- Chamber in which a centrifuge's rotor turns. It catches spills and is wiped out with water and 70% ethanol.
- Heights in mm from its supports: four M6 pillars at x ±44, y ±48 from the axis.
- Rotor: 194 across, lower edge at +8. It may sway 4 mm sideways and must not touch.
- A motor reaches up through the floor. A rubber boot closes the gap; it snaps into a round 96 mm hole and grips thin sheet.
- Burst guard outside: 208 across inside, from +1 to +77. It contains the pieces, so the bowl needn't.
- Housing: a foam ring, 203 to 211 across, presses on the bowl's rim at +79. A collar, 201 across at its lower end, hangs 3 mm into the mouth.
- Earthing: M4 weld stud under the floor at (70, 40).
- Yearly need 2,000, rooms at 2 to 40 °C.

The bowl only has to keep liquid in and wipe clean, since the guard takes a burst. So it can be thin: 0.8 mm stainless steel 304, which stands spills and ethanol and takes the welded earth stud. I have it spun, because 2,000 a year don't pay for deep-drawing tools.

Inside it is 204 mm across. That leaves 5 mm to the rotor, and 1.2 mm between the bowl's outside and the guard. The floor meets the wall in a 10 mm radius, which suits spinning and leaves no corner for dirt. At the rotor's lower edge this curve still leaves 4.6 mm sideways, more than the 4 mm of sway.

The rim turns outward over a 2 mm radius into a flange 211 mm across, as wide as the foam ring that presses on it. The curve also gives the housing's collar room to enter. The floor has the 96 mm hole for the boot and four 6.4 mm holes for the M6 screws.

CAD program (OpenSCAD, mm):

```openscad
// Bowl. The rotor's axis is z, and the tops of the supporting pillars are at z = 85, not 0.

$fn = 96;

BOWL_R = 102;
BOWL_T = 0.8;
BOWL_Z = 85;
BOWL_TOP_Z = 164;
BOWL_CORNER = 10;
BOWL_HOLE_R = 48;
BOWL_RIM_R = 105.5;
BOWL_FLARE = 2;
PILLARS = [for (x = [-44, 44], y = [-48, 48]) [x, y]];
PILLAR_HOLE = 6.4;

floor_z = BOWL_Z + BOWL_T;
under_rim = BOWL_TOP_Z - BOWL_T;

// Centres (r, z) that the inner and outer bends share.
corner = [BOWL_R - BOWL_CORNER, floor_z + BOWL_CORNER];
flare = [BOWL_R + BOWL_FLARE, BOWL_TOP_Z - BOWL_FLARE];

// Points of an arc about c, from angle a to angle b.
function arc(c, r, a, b, steps) =
    [for (i = [0 : steps]) let (t = a + (b - a) * i / steps) c + r * [cos(t), sin(t)]];

// The profile (r, z) revolved about z.
module turned(points) {
    rotate_extrude($fn = 180) polygon(points);
}

// Round cutters for the screw holes, d across, from z up over height.
module pegs(spots, d, z, height) {
    for (p = spots)
        translate([p[0], p[1], z]) cylinder(d = d, h = height);
}

difference() {
    turned(concat(
        [[BOWL_HOLE_R, BOWL_Z]],
        arc(corner, BOWL_CORNER + BOWL_T, -90, 0, 16),
        arc(flare, BOWL_FLARE - BOWL_T, 180, 90, 6),
        [[BOWL_RIM_R, under_rim], [BOWL_RIM_R, BOWL_TOP_Z]],
        arc(flare, BOWL_FLARE, 90, 180, 6),
        arc(corner, BOWL_CORNER, 0, -90, 16),
        [[BOWL_HOLE_R, floor_z]]
    ));
    pegs(PILLARS, PILLAR_HOLE, BOWL_Z - 1, 3);
}
```
